A 92 kg drone lands on two skids of 22 mm tube, often on roofs and panels that must not be scratched. We want a soft foot at two places along each skid, four in all, so 225 N on each at rest.

The skid's straight part runs 323 mm to either side of its middle, then bends upward. Keep 70 mm clear on both sides of the middle. The bare tube must stay at least 5 mm off flat ground. The feet go on over the skid's end before the legs are fitted, and dealers replace them when worn. Wet ground, detergent. 600 a year.

A worn foot should slide off and a new one slide on, with no glue or clip. Extruded foam tube does this, and only needs cutting to length.

The bore is 21.5 mm on a 22 mm tube, so the foam stretches and grips by friction. Outside it is 38 mm, which leaves 8 mm under the bare tube before the foam gives.

Each sleeve is 176 mm long. Centred 168 mm from the skid's middle it covers 80 to 256 mm, well inside the straight part. The length spreads the load: if the foam flattens to a strip 20 mm wide, 225 N presses with 0.06 MPa and 5 mm stays under the tube.

CAD program (CadQuery, mm):

```python
"""Foam sleeve."""

import cadquery as cq

FOAM_D = 38
FOAM_BORE = 21.5
FOAM_L = 176

result = (
    cq.Workplane("XY")
    .circle(FOAM_D / 2)
    .circle(FOAM_BORE / 2)
    .extrude(FOAM_L)
)
```
